When the cord of a prosthetic finger goes slack, something has to swing the finger open at the knuckle. That is this spring's job. 1,200 a year.

- Datum: knuckle axis. A sleeve of 4.6 mm diameter runs along it; the slot round it is 5 mm wide.
- Behind the axis the spring can push up on the base's ceiling, 4.2 mm above the axis and reaching 7.1 mm back. In front it pushes up on the link's ceiling, 3.8 mm above the axis in the link's frame, reaching 8.5 mm forward.
- When open, the middle of the cord passes 5.9 mm below the axis, and its near side 5.4 mm.
- The link bends from 8° (open) to 88°.
- Torque when open: at least twice the finger's weight of 4 N mm. The cord, with 5.9 mm of arm, must start this joint below 2 N. Closed: at most 30 N mm, as it is lost to the grip.
- Sweat and water.

A torsion coil fits round the sleeve and needs no fixing: both legs simply push up against the ceilings. As the finger closes, the coil winds tighter.

Six coils of 0.6 mm wire at 6 mm mean diameter give 190,000 x 0.6⁴ / (64 x 6 x 6) = 10.7 N mm per radian. Wound up by 50° when fitted, it gives 9 N mm: over twice the weight, and it yields at 9.3 / 5.9 = 1.6 N in the cord. Closed, at 130°, it gives 24 N mm and the wire sees about 1,150 MPa, which calls for hard-drawn spring stainless.

At a pitch of 0.65 mm the coil is 4.5 mm long, so it turns freely in the 5 mm slot. Its 5.4 mm bore leaves room round the sleeve to tighten. The straight legs, 7 mm long, stay within both ceilings. It is shown in its fitted, open position.

CAD program (FreeCAD, mm):

```python
"""Knuckle spring."""

import math
import FreeCAD as App
import Part
from FreeCAD import Vector

knuckle_rest, tip_rest = 8, 44  # open: the link against the base, the tip's chord against the link
fork_ceiling = 4.2
slot_ceiling = 3.8
tip_fork_end = 15
tip_ceiling = [(-8, -1.9), (-1.7, fork_ceiling), (1, fork_ceiling), (tip_fork_end, 6.4)]
spring_wire, spring_radius, spring_coils, spring_pitch, spring_leg = 0.6, 3, 6, 0.65, 7


def leg_rise(ceiling):
    """The angle at which a spring's leg leaves the top of the coil so that its end touches a ceiling."""
    return math.degrees(math.asin((ceiling - spring_wire / 2) / math.hypot(spring_radius, spring_leg)) - math.atan2(spring_radius, spring_leg))


def spring_path(joint):
    """Leg, coil and leg, in the frame of the link before the joint."""
    (x0, z0), (x1, z1) = tip_ceiling[-2:]
    over_leg = z0 + (z1 - z0) * (spring_leg - 1.3 - x0) / (x1 - x0)
    first, last = {"knuckle": (leg_rise(fork_ceiling), knuckle_rest - leg_rise(slot_ceiling)), "tip": (leg_rise(slot_ceiling), tip_rest - leg_rise(over_leg))}[joint]
    wound = 360 * spring_coils + last - first
    long = spring_pitch * wound / 360
    s, c = math.sin(math.radians(first)), math.cos(math.radians(first))
    helix = Part.makeHelix(spring_pitch, long, spring_radius)
    helix.Placement = App.Placement(Vector(0, -long / 2, 0), App.Rotation(Vector(s, 0, c), Vector(c, 0, -s), Vector(0, 1, 0), "ZXY"))
    coil = helix.Edges[0]
    start, end = coil.valueAt(coil.FirstParameter), coil.valueAt(coil.LastParameter)
    start_dir, end_dir = coil.tangentAt(coil.FirstParameter), coil.tangentAt(coil.LastParameter)
    return [Part.makeLine(start - start_dir * spring_leg, start), coil, Part.makeLine(end, end + end_dir * spring_leg)]


joint = "knuckle"

edges = spring_path(joint)
path = Part.Wire(edges)
leg = edges[0]
profile = Part.Wire(Part.makeCircle(spring_wire / 2, leg.valueAt(leg.FirstParameter), leg.tangentAt(leg.FirstParameter)))

result = path.makePipeShell([profile], True, False)
Part.show(result)
```
